Two equal arms, one 40 mm above the other, let a mower's cutting head rise and fall while staying upright; this is one of them. Its two pivot axes are 110 mm apart. At each, an 8 mm pin crosses between sheet cheeks 78 mm apart inside, running in two bushes of 10 mm outside diameter and 10 mm length over all, with 15 mm flanges 1 mm thick against the cheeks. The arm swings from 27° below level to 5° above, or 12° over a bump. When the head strikes a root, up to 270 N pulls along the arm, and 130 N may push the head sideways at its middle, 48 mm beyond the pivots that it hangs on. Wet clippings and grit fly around it. The volume is 3,200 a year, and the arm may be 30 mm thick at most.

Sideways stiffness matters more than pull, so the arm is one wide plate, not two bars. At 3,200 a year a mould pays, and glass-filled PA6 gives stiffness without corrosion.

Across the eyes it measures 75.4 mm: the 78 mm gap less two 1 mm flanges and 0.6 mm of play. Each bush reaches 9 mm into its eye, so the bushes' middles are 66 mm apart. If this arm alone takes the 130 N, 158 mm from its far pivot, that becomes a couple of about 309 N.

A 3 mm web lies in the middle of a 12 mm high grid of 2.5 mm ribs, open to both sides. Walls stay thin and even, and 1.5° of draft lets both mould halves draw off the plate.

Each corner has a knuckle 15 mm across and 14 mm long, joined to the plate by two ribs 2.5 mm wide and 12 mm high. Half of the 270 N pull and the couple together put 444 N on a knuckle. Its bush sits toward the outer rib, which takes 79% of that: 349 N on 28 mm², or 12 MPa, where damp glass-filled PA6 bears about 100. Slides core the eyes, which are then reamed to 10 mm, so that the bushes line up for the pin.

Without draft, the knuckles' inner ends would drag along the mould for 7.5 mm each way, so they too lean 1.5°, which is 0.2 mm over that height. Glass-filled PA6 cracks first in sharp inner corners, so all of them have radii of 0.5 mm. To have fewer such corners, the ribs are as high as the plate, and the inner one is flush with the knuckle's end. Toward the plate the knuckle is filled out to a flat face, which makes its wall about 4 mm thick there.

The part in CadQuery (millimetres):

```python
"""Head arm."""

import math
import cadquery as cq


def tan(degrees):
    return math.tan(math.radians(degrees))


YOKE_INSIDE = 78
BUSH_D = 10
BUSH_FLANGE = (15, 1)
ARM_PLAY = 0.6
ARM_LONG = 110
ARM_CORNER = 0.5  # radius of every inner corner, where glass-filled PA6 would crack first
ARM_WIDE, ARM_HIGH, ARM_WEB, ARM_RIB, KNUCKLE_D, KNUCKLE_LONG, ARM_DRAFT = YOKE_INSIDE - 2 * BUSH_FLANGE[1] - ARM_PLAY, 12, 3, 2.5, 15, 14, 1.5


def core(x0, x1, y0, y1, foot, inset=0):
    """A core of the mould's upper half over a plan at its foot, with draft and round corners."""
    long, wide = x1 - x0 - 2 * inset, y1 - y0 - 2 * inset
    high = ARM_HIGH - foot
    spread = 2 * high * tan(ARM_DRAFT)
    return (
        cq.Workplane("XY", origin=((x0 + x1) / 2, (y0 + y1) / 2, foot))
        .rect(long, wide)
        .workplane(offset=high)
        .rect(long + spread, wide + spread)
        .loft(ruled=True)
        .edges("not >Z")
        .fillet(ARM_CORNER)
    )


def through(x0, x1, y0, y1):
    return core(x0, x1, y0, y1, -1, tan(ARM_DRAFT))  # these sizes are at the parting


def make_head_arm(eye_d=BUSH_D):
    """A ribbed plate with a knuckle at each corner, reamed for a bush."""
    half, start, end = ARM_WIDE / 2 - 1, KNUCKLE_D / 2 + 2, ARM_LONG - KNUCKLE_D / 2 - 2
    bays = [start + ARM_RIB + (end - start - ARM_RIB) * k / 3 for k in range(4)]
    lanes = [-half + ARM_RIB + (2 * half - ARM_RIB) * k / 3 for k in range(4)]
    face, inner = KNUCKLE_D / 2 + 0.25, ARM_WIDE / 2 - KNUCKLE_LONG  # the knuckle's flat face toward the plate, and its inner end
    eyes = [(0, 0), (ARM_LONG, 0)]

    knuckles = (
        cq.Workplane("XZ", origin=(0, ARM_WIDE / 2, 0))
        .pushPoints(eyes)
        .circle(KNUCKLE_D / 2)
        .extrude(ARM_WIDE)
    )
    part = (
        cq.Workplane("XY")
        .box(ARM_LONG, ARM_WIDE, ARM_HIGH, centered=(False, True, True))
        .union(knuckles)
        .edges("|Y")
        .edges(">Z")
        .fillet(ARM_CORNER)
    )

    # the lower half mirrors the upper one
    part = part.intersect(cq.Workplane("XY").box(4 * ARM_LONG, 2 * ARM_WIDE, 2 * KNUCKLE_D, centered=(True, True, False)))
    for x0, x1 in zip(bays, bays[1:]):
        for y0, y1 in zip(lanes, lanes[1:]):
            part = part.cut(core(x0, x1 - ARM_RIB, y0, y1 - ARM_RIB, ARM_WEB / 2))
    side = through(face, ARM_LONG - face, half, ARM_WIDE)
    part = part.cut(side).cut(side.mirror("XZ"))
    for x0, x1, far in ((face, start, -KNUCKLE_D), (end, ARM_LONG - face, ARM_LONG + KNUCKLE_D)):
        pocket = through(x0, x1, inner + ARM_RIB, half - ARM_RIB)  # between a knuckle's two ribs
        part = part.cut(pocket).cut(pocket.mirror("XZ"))
        part = part.cut(through(min(x0, far), max(x1, far), -inner, inner))  # between the knuckles
    part = part.union(part.mirror("XY"))

    return part.cut(cq.Workplane("XZ").pushPoints(eyes).circle(eye_d / 2).extrude(50, both=True))


result = make_head_arm()
```
